A steel channel, 101.6 mm wide outside with 1 mm walls, 41.4 high on the left and 37.2 on the right, needs a lid that also closes both ends of this power module's 340 mm long case and lets 5.5 l/s of air through, but no 12 mm finger. From the rear left lower corner (x right, y forward, z up), M2.5 screws come through the walls at left y 100 and 270, z 34.4, and right y 145 and 290, z 30.2, and a tapped tab waits at x 6.6, z 4; two 38 mm fans fasten behind the front at x/z 11/35.7, 41/5.7, 49.5/5.7 and 79.5/35.7; a 3 mm pin tip ends at x/y 93.4/333.4. The rear connector fills x 13.8 to 96.8 up to z 18, and the shelf's keys need a step 6 wide and 4.2 high along the upper right edge to y 312, and a rear notch 6.2 wide, narrowing to 4.4, and 11.5 deep at x 40; yearly need 50,000.

Lid, both grilles and the key step are folded from one piece of 1.0 mm galvanised steel on a progressive die, so no separate end plates have to be joined. Flanges 11 mm deep slip inside the channel walls. They carry tapped collars for the side screws, with 1.9 mm of thread. Flat tabs between the flanges rest on the walls.

The rear grille has 15 slots, up to 4.5 mm wide at 6.65 pitch, above the connector. The front vents are 3.5 mm wide at 5.05 pitch, which leaves webs of 1.55 mm, enough for punching 1 mm sheet. Vents are shortened near the fan screws to leave them a land. Both widths keep a 12 mm finger out.

Two 8 mm tongues locate the front grille's lower edge. A wing folds back beside the right fan and closes its side. A round ear with a 3.2 mm hole guides the pin's tip.

The model, in CadQuery:

```python
"""Cover."""

import math

import cadquery as cq

W = 101.6
H = 41.4
CASE = 340  # length without the handle
T, R, GAP = 1, 1, 0.1  # sheet, inner bend radius, room between base and cover
BEND = R + T  # from an outer face to the start of the radius
RELIEF = 1.2  # width of a bend relief
REBATE_W, REBATE_H, REBATE_END = 6, 4.2, 312  # the step that keys it to the shelf
RISER, LEDGE = W - REBATE_W, H - REBATE_H
LIP = 11  # the cover's flanges inside the walls
LEFT_TABS = [(1, 8.6), (163.5, 172), (313.5, 322)]  # from, to; they lie in notches of the walls
RIGHT_TABS = [(0, 6.8), (21.5, 125.5), (161, 169)]
FRONT_TAB_RELIEF = 2.4
LEFT_SCREWS, RIGHT_SCREWS, SCREW_DROP = (100, 270), (145, 290), 7
CASE_SCREW = 2.5
CASE_SEAT, CASE_HOLE, COLLAR = 4.7, 3.3, 0.9  # its countersink and its tapped collar
SLOTS, SLOT_PITCH, SLOT_W, END_SLOT_W = 15, 6.65, 4.5, 4
GRILLE_Z, SLOT_Z, SLOT_TOP = 20.1, 21.8, 39.8
SHORT_SLOTS = {5: 35.6, 6: 35.6, 14: 34.4}  # their tops, under the notch and the rebate
LEG_W, REAR_SCREW = 13, (6.6, 4)
WINDOW_X, WINDOW_H, WINDOWS = 2.7, 5, [(13.9, 7.2), (7.2, 8.2)]  # lower edge, width
NOTCH_X, NOTCH_W, NOTCH_TIP, NOTCH_L, NOTCH_Z = 40, 6.2, 4.4, 11.5, 37.7
FRONT_FOLD, FRONT_FOOT, FRONT_SHOULDER = (11.2, 83.6), T + 0.3, 38.2
VENTS, VENT_X, VENT_PITCH, VENT_W, VENT_BAR = 12, 16.7, 5.05, 3.5, 1.6
TONGUES = (26, 64)
TONGUE_W = 8
WING_END, WING_Z = 326.8, (4.2, 35.4)
HINGE, EAR_R, EAR_ROOT = (93.4, 333.4), 9.2, 323.5
PIN_TIP = 3
PIN_PLAY = 0.2
LEAF_GATE = (3, 6.8)
FAN_P = 30
FANS = (26, 64.5)
FAN_SCREWS = [(x + side * s * FAN_P / 2, H / 2 + s * FAN_P / 2) for x, side in zip(FANS, (-1, 1)) for s in (1, -1)]


def block(x, y, z):
    """A box between three pairs of coordinates."""
    return cq.Workplane("XY", origin=(x[0], y[0], z[0])).box(x[1] - x[0], y[1] - y[0], z[1] - z[0], centered=False)


def panel(u, v, radius):
    """A rounded rectangle between two pairs of coordinates."""
    return (
        cq.Sketch()
        .push([(sum(u) / 2, sum(v) / 2)])
        .rect(u[1] - u[0], v[1] - v[0])
        .reset()
        .vertices()
        .fillet(radius)
    )


def folded(plane, *points, t=T, r=R):
    """The section of a sheet that is bent at right angles along a centre line."""
    points = [cq.Vector(*p) for p in points]

    def left(run):
        return cq.Vector(-run.y, run.x) * (t / 2)

    first = points[0] + left((points[1] - points[0]).normalized())
    section = plane.moveTo(first.x, first.y)
    for line in (points, points[::-1]):  # along one face and back along the other
        runs = [(b - a).normalized() for a, b in zip(line, line[1:])]
        for point, a, b in zip(line[1:], runs, runs[1:]):
            corner = point + left(a) + left(b)
            radius = r if a.cross(b).z > 0 else r + t
            begin, end = corner - a * radius, corner + b * radius
            middle = corner + (b - a) * (radius * (1 - math.sqrt(0.5)))
            section = section.lineTo(begin.x, begin.y).threePointArc((middle.x, middle.y), (end.x, end.y))
        near, far = line[-1] + left(runs[-1]), line[-1] - left(runs[-1])
        section = section.lineTo(near.x, near.y)
        if line is points:
            section = section.lineTo(far.x, far.y)
    return section.close()


def around(middle, size):
    return middle - size / 2, middle + size / 2


top, ledge, inside, riser = H - T / 2, LEDGE - T / 2, T + GAP + T / 2, RISER - T / 2
under, start, lip_root = (H - T, H), BEND + T / 2 + RELIEF, T + GAP + BEND + T / 2
flat_end, edge = RISER - T - R, RISER - GAP * 2  # where the rebate's bend starts; the top's edge at its ends

cover = folded(
    cq.Workplane("XZ"),
    (inside, H - LIP), (inside, top), (riser, top), (riser, ledge), (W - inside, ledge), (W - inside, LEDGE - LIP),
).extrude(-CASE)

# Tabs stay flat between the lips
for (a, b), relief in zip(LEFT_TABS, (RELIEF, RELIEF, FRONT_TAB_RELIEF)):
    cover = cover.cut(block((0, lip_root + relief - RELIEF), (a - relief, b + relief), (0, H)))
    cover = cover.union(block((0, 2 * lip_root), (a, b), under))
for a, b in RIGHT_TABS:
    cover = cover.cut(block((W - lip_root, W), (a - RELIEF, b + RELIEF), (0, H)))
    cover = cover.union(block((RISER + R, W), (a, b), (LEDGE - T, LEDGE)))

# The rebate's ends, and the hinge ear
cover = cover.cut(block((flat_end - T, RISER + R), (0, start), (0, H)))
cover = cover.cut(block((flat_end - T / 2, W), (REBATE_END, CASE), (0, H)))
ear_x, ear_y = FRONT_FOLD[1] + RELIEF, HINGE[1] + EAR_R
ear = (
    cq.Workplane("XY", origin=(0, 0, H - T))
    .moveTo(flat_end - T, REBATE_END + RELIEF)
    .lineTo(edge, REBATE_END + RELIEF)
    .lineTo(edge, HINGE[1] - math.sqrt(EAR_R**2 - (edge - HINGE[0]) ** 2))
    .threePointArc((HINGE[0] + EAR_R, HINGE[1]), (HINGE[0], ear_y))
    .lineTo(ear_x + 1.5, ear_y)
    .tangentArcPoint((-1.5, -1.5))
    .lineTo(ear_x, EAR_ROOT)
    .lineTo(flat_end - T, EAR_ROOT)
    .close()
    .extrude(T)
)
pin_hole = cq.Workplane("XY", origin=(*HINGE, H - T)).circle((PIN_TIP + PIN_PLAY) / 2).extrude(T)
cover = cover.union(ear).cut(pin_hole)

# Rear grille
cover = cover.cut(block((0, flat_end), (0, BEND), under))
cover = cover.cut(block((0, T + GAP), (0, BEND + T / 2), under))
rear = folded(
    cq.Workplane("YZ", origin=(T + GAP, 0, 0)),
    (start - RELIEF, top), (T / 2, top), (T / 2, SLOT_Z),
).extrude(edge - T - GAP)
grille = panel((T + GAP, W - T - GAP), (GRILLE_Z, LEDGE - T - GAP * 4), 1.5)
leg = panel((T + GAP, LEG_W), (0, SLOT_TOP - BEND), 1.5)
cover = (
    cover.union(rear)
    .union(cq.Workplane("XZ").placeSketch(grille).extrude(-T))
    .union(cq.Workplane("XZ").placeSketch(leg).extrude(-T))
)
openings = []
for k in range(SLOTS):
    x = W / 2 + (k - SLOTS // 2) * SLOT_PITCH
    narrow = SLOT_W - END_SLOT_W
    openings.append(panel((x - SLOT_W / 2 + narrow * (k == 0), x + SLOT_W / 2 - narrow * (k == SLOTS - 1)), (SLOT_Z, SHORT_SLOTS.get(k, SLOT_TOP)), 0.3))
for z, width in WINDOWS:
    openings.append(panel((WINDOW_X, WINDOW_X + width), (z, z + WINDOW_H), 0.3))
cover = cover.cut(cq.Workplane("XZ").placeSketch(*openings).extrude(-BEND))
notch = (  # key notch
    cq.Workplane("XY", origin=(NOTCH_X, 0, NOTCH_Z))
    .polyline([
        (NOTCH_W / 2, 0), (NOTCH_W / 2, BEND), (NOTCH_TIP / 2, NOTCH_L),
        (-NOTCH_TIP / 2, NOTCH_L), (-NOTCH_W / 2, BEND), (-NOTCH_W / 2, 0),
    ])
    .close()
    .extrude(H)
    .edges("|Z and >Y")
    .fillet(2)
)
cover = cover.cut(notch)
cover = cover.copyWorkplane(cq.Workplane("XZ")).pushPoints([REAR_SCREW]).cskHole(CASE_HOLE, CASE_SEAT, 90, T)

# Front grille, which carries the fans
cover = cover.cut(block((0, 2 * BEND), (CASE - BEND - T / 2, CASE), (0, FRONT_SHOULDER + GAP * 4)))
cover = cover.cut(block((FRONT_FOLD[0] - RELIEF, FRONT_FOLD[1] + RELIEF), (CASE - BEND - T / 2, CASE), under))
front = folded(
    cq.Workplane("YZ", origin=(FRONT_FOLD[0], 0, 0)),
    (CASE - BEND - T, top), (CASE - T / 2, top), (CASE - T / 2, FRONT_FOOT),
).extrude(FRONT_FOLD[1] - FRONT_FOLD[0])
front_plane = cq.Workplane("XZ", origin=(0, CASE, 0))
tongues = front_plane.placeSketch(*[panel(around(x, TONGUE_W), (GAP, BEND), 0.5) for x in TONGUES]).extrude(T)
wing_x = FRONT_FOLD[1] + R + T / 2
wing = folded(
    cq.Workplane("XY", origin=(0, 0, WING_Z[0])),
    (FRONT_FOLD[1] - T, CASE - T / 2), (wing_x, CASE - T / 2), (wing_x, WING_END),
).extrude(WING_Z[1] - WING_Z[0])
cover = (
    cover.union(front)
    .union(block((LEAF_GATE[1], FRONT_FOLD[0]), (CASE - T, CASE), (FRONT_FOOT, FRONT_SHOULDER)))
    .union(tongues)
    .union(wing)
)
vents = []
for k in range(-1, VENTS + 1):
    x = VENT_X + k * VENT_PITCH
    near = [z for sx, z in FAN_SCREWS if abs(sx - x) < VENT_PITCH]  # a screw's land shortens it
    low = min([z + 3.5 for z in near if z < H / 2] or [FRONT_FOOT + 2])
    high = min([z - 3.5 for z in near if z > H / 2] or [H + T])
    vents.append(panel(around(x, VENT_W), (low, (H - VENT_BAR) / 2), 0.3))
    vents.append(panel(around(x, VENT_W), ((H + VENT_BAR) / 2, high), 0.3))
cover = cover.cut(front_plane.placeSketch(*vents).extrude(BEND + RELIEF))  # the vents run out past the fold
cover = cover.cut(front_plane.pushPoints(FAN_SCREWS).circle(1.6).extrude(T))

# Tapped collars in the sheet behind the outer skin
for x, inward, z, screws in ((0, 1, H - SCREW_DROP, LEFT_SCREWS), (W, -1, LEDGE - SCREW_DROP, RIGHT_SCREWS)):
    seats = [(y, z) for y in screws]
    collars = (
        cq.Workplane("YZ", origin=(x + inward * (2 * T + GAP), 0, 0))
        .pushPoints(seats)
        .circle((CASE_SCREW + T) / 2)
        .extrude(inward * COLLAR)
    )
    threads = (
        cq.Workplane("YZ", origin=(x + inward * (T + GAP), 0, 0))
        .pushPoints(seats)
        .circle(CASE_SCREW / 2)
        .extrude(inward * (COLLAR + T))
    )
    cover = cover.union(collars).cut(threads)

result = cover
```
